The plate closes the back of a small air vane motor and carries the rotor's rear bearing. Datum: the motor axis and the face towards the rotor. Angles run anticlockwise, seen from behind.
1. It fits a 34 mm housing bore and is clamped between the motor's liner and a housing shoulder 7 mm behind the datum face; the shoulder's opening is 30 mm.
2. Bearing: 8 x 16 x 5 mm, its front face at 2 mm. A 10 mm spacer turns ahead of it. A 16 x 4 mm plug must close the bearing off from the 6.2 bar behind.
3. Air passes through to a 5 mm port in the liner, at 13.3 mm radius and 120 degrees.
4. A 2 mm pin, at 14.1 mm radius and 170 degrees, stands 4 mm out of the liner.
5. For starting, air must get under the vanes; their slots are open at the ends inside 5.8 mm radius.
6. Vanes rub on the face at up to 26,000 rpm.
7. 1,000 a year.

Vanes slide on this face all day, so it has to be hard and flat. I turn the plate from 16MnCr5, drill it soft, then case harden and grind it.

The body is 33.96 mm across and 7 mm thick, to fill the space between liner and shoulder. A boss, 19 mm across and 4 mm long, stands out behind, so the 16 mm bearing bore runs on far enough to take the plug. The boss clears the air port by 1.3 mm. At the front the bore narrows to 10.1 mm, close round the spacer, so that little air gets into the bearing.

The 5 mm port goes straight through. From it a groove 2 mm wide and 0.8 mm deep runs inward across the face to 6 mm radius, where it opens into a ring groove, from 11 to 13 mm diameter and 0.5 mm deep. The ring reaches just inside the vanes' ends, so it feeds every slot wherever the rotor stops, and 0.45 mm of face still separates it from the spacer's bore. A straight groove alone, even run on to 5.5 mm radius, feeds a slot only when one stops within about 17 degrees of it. The rotor has four slots, 90 degrees apart, so at about six stops in ten no vane would get air and the motor might not start. The pin hole is 2.1 mm and blind, 4.2 mm deep.

CAD program (OpenSCAD, mm):

```openscad
// Rear plate.

$fn = 96;
eps = 0.01;

PLAY = 0.04;
SLIP_688 = 16.005;
MOTOR_D = 34;
REAR_PLATE_L = 7;
SEAL_ANGLE = 170;
INLET_ANGLE = 120;
MOTOR_PORT_D = 5;
MOTOR_PIN = polar(14.1, SEAL_ANGLE);
MOTOR_PORT = polar(13.3, INLET_ANGLE);
LIFT_GROOVE_END = polar(7, INLET_ANGLE);  // its round end lies in the ring groove
LIFT_GROOVE_W = 2;
LIFT_GROOVE_DEPTH = 0.8;
RING_GROOVE_INNER_D = 11;
RING_GROOVE_OUTER_D = 13;
RING_GROOVE_DEPTH = 0.5;
PIN_HOLE = 2.1;
PIN_DEPTH = 4.2;
SPACER_D = 10;
PLUG_BOSS = 19;
PLUG_L = 4;

function polar(r, angle) = [r * cos(angle), r * sin(angle)];

module rear_plate() {
    cylinder(d = MOTOR_D - PLAY, h = REAR_PLATE_L);
    cylinder(d = PLUG_BOSS, h = REAR_PLATE_L + PLUG_L);
}

module rear_plate_bore() {
    translate([0, 0, -eps])
        cylinder(d = SPACER_D + 0.1, h = 2 + 2 * eps);
    translate([0, 0, 1.5])
        cylinder(d = 12, h = 0.5 + eps);
    translate([0, 0, 2])
        cylinder(d = SLIP_688, h = 5 + PLUG_L + eps);
}

module lift_groove() {
    translate([0, 0, -eps])
        linear_extrude(LIFT_GROOVE_DEPTH + eps)
            hull()
                for (place = [MOTOR_PORT, LIFT_GROOVE_END])
                    translate(place)
                        circle(d = LIFT_GROOVE_W);
}

module ring_groove() {
    translate([0, 0, -eps])
        linear_extrude(RING_GROOVE_DEPTH + eps)
            difference() {
                circle(d = RING_GROOVE_OUTER_D);
                circle(d = RING_GROOVE_INNER_D);
            }
}

difference() {
    rear_plate();
    rear_plate_bore();
    translate([MOTOR_PIN.x, MOTOR_PIN.y, -eps])
        cylinder(d = PIN_HOLE, h = PIN_DEPTH + eps);
    translate([MOTOR_PORT.x, MOTOR_PORT.y, -eps])
        cylinder(d = MOTOR_PORT_D, h = REAR_PLATE_L + 2 * eps);
    lift_groove();  // leads air to the ring groove
    ring_groove();  // leads it under every vane, wherever the rotor stops
}
```
